At the foot of every upright of a Victorian-style counter we want a scrolled ornament that leads the eye from the upright down to the ledge it stands on. There are seven to a counter, 210 a year.

Take the foot of the upright's face as zero. The face is vertical and has a housing 36.2 mm wide and 4 deep. In front of it the ledge falls away at 22 in 54. About 50 mm out its surface begins to round over into the nose, which ends at 54; nothing may stand out beyond that. Directly above, from 120 mm up, a reeded strip 36 mm wide continues the line, standing 6 mm proud of the face.

It carries nothing, but shoes and brooms will knock it. The finish around it is dark and polished.

Knocks and a good glue line decide this one. It is mahogany with the grain upright, like the post's, so it is glued long grain to long grain in the housing and moves with the post.

The outline is a single profile, routed from thick board and 36 mm wide throughout. It needs no carving, which suits 210 a year.

The back goes 4 mm into the housing. The top ends at 120 mm and 6 mm proud, so the reeded strip carries on without a step. Below that the profile swells to about 24 mm, draws in, and sweeps out through a 60 mm radius hollow to a toe about 52 mm from the face. The sole is cut to the ledge's slope, so the toe rests on the ledge and a kick does not simply lever it off.

Inside corners have a radius of 5 mm or more, so a 10 mm cutter can follow the whole outline.

The model, in OpenSCAD:

```openscad
// Foot bracket.

$fn = 96;

PLINTH_H = 128;
DECK_Z = 163;
LEDGE_IN = 18;
LEDGE_NOSE = 13;
LEDGE_H = DECK_Z - PLINTH_H;
POST_IN = 72;
TRIM_W = 36;
TRIM_PROUD = 6;
TRENCH = 4;  // depth of the housing in the upright's face
FOOT_H = 120;
TOE = 50;
LEDGE_SLOPE = (LEDGE_H - LEDGE_NOSE) / (POST_IN - LEDGE_IN);
// corners as [y, z] or, where rounded, [y, z, radius]
FOOT = [
    [TRENCH, TRENCH * LEDGE_SLOPE], [TRENCH, FOOT_H], [-TRIM_PROUD, FOOT_H],
    [-25, 99, 2], [-17, 89, 5], [-20, 42, 60],
    [-43, 19, 2], [-43, 9, 5], [-TOE - 2, 3, 8], [-TOE, -TOE * LEDGE_SLOPE]
];
ARC_STEPS = 24;  // segments in each rounded corner

function xy(c) = [c[0], c[1]];
function unit(v) = v / norm(v);

// Arc of radius r at corner p, where u and v point along its two edges
function arc(p, u, v, r) =
    let (
        half = acos(u * v) / 2,
        centre = p + unit(u + v) * r / sin(half),
        start = p + u * r / tan(half) - centre,
        a = atan2(start[1], start[0]),
        turn = sign(v[0] * u[1] - v[1] * u[0]) * (180 - 2 * half)
    )
    [for (i = [0 : ARC_STEPS])
        let (t = a + turn * i / ARC_STEPS)
        centre + r * [cos(t), sin(t)]];

function rounded(path) =
    let (n = len(path))
    [for (i = [0 : n - 1])
        let (
            c = path[i],
            p = xy(c),
            u = unit(xy(path[(i + n - 1) % n]) - p),
            v = unit(xy(path[(i + 1) % n]) - p)
        )
        each (len(c) > 2 ? arc(p, u, v, c[2]) : [p])];

module foot_bracket() {
    translate([-TRIM_W / 2, 0, 0])
        rotate([90, 0, 90])
            linear_extrude(height = TRIM_W)
                polygon(rounded(FOOT));
}

foot_bracket();
```
